A camera head on a robot rises 500 mm on a telescopic column. Design the fixed outer member. Zero is the top face of the column's aluminium foot, on which it stands.

- The foot has a spigot 59.6 mm in diameter and 15 mm high, to centre it.
- A bronze guide ring, 59.5 mm outside, slides inside. With the head down it lies between 18 and 48 mm.
- A bronze collar of 65.3 mm bore fits over the top end and stands 14 mm above it. Two opposite M4 screws in the collar, 9 mm below the end, must lock into the member.
- With the head down, the rising part's top plate is at 642 mm. The collar must stay below it.

About 10 kg rise. With a jolt of 2 g, allow 200 N sideways at 1,213 mm. It is exposed to spray and heat. One per robot, 200 robots a year.

The spigot, ring and collar suit a stock tube of 65 × 2.5 mm, with its 60 mm bore. It is 6061-T6, which is light and can be welded to the aluminium foot.

The side load bends it most at the foot: 200 × 1.213 = 243 N m. The tube's section modulus is 7,390 mm³, so the stress is 33 MPa. That is low enough for the softened metal beside the weld.

Length matters for steadiness. When the head is up, the guide ring's top is at 548 mm, and the further the collar is above it, the less the head sways. The collar may go no higher than 628 mm. I saw the tube to 625 mm, which keeps 3 mm free under the top plate and leaves 77 mm between ring and collar seat.

One 4.2 mm drilling goes through both walls, 9 mm below the top, for the tips of the collar's screws.

CAD program (OpenSCAD, mm):

```openscad
// Outer tube.

$fn = 180;

OUTER_TUBE = [65, 2.5, 470, 1095];  // diameter, wall, z0, z1
COLLAR_SCREW_DOWN = 9;
eps = 0.01;

module plain_tube(diameter, wall, z0, z1) {
    difference() {
        cylinder(d = diameter, h = z1 - z0);
        translate([0, 0, -eps])
            cylinder(d = diameter - 2 * wall, h = z1 - z0 + 2 * eps);
    }
}

difference() {
    plain_tube(OUTER_TUBE[0], OUTER_TUBE[1], OUTER_TUBE[2], OUTER_TUBE[3]);

    // take the tips of the collar's screws
    translate([0, 0, OUTER_TUBE[3] - OUTER_TUBE[2] - COLLAR_SCREW_DOWN])
        rotate([0, 90, 0])
            cylinder(d = 4.2, h = 80, center = true);
}
```
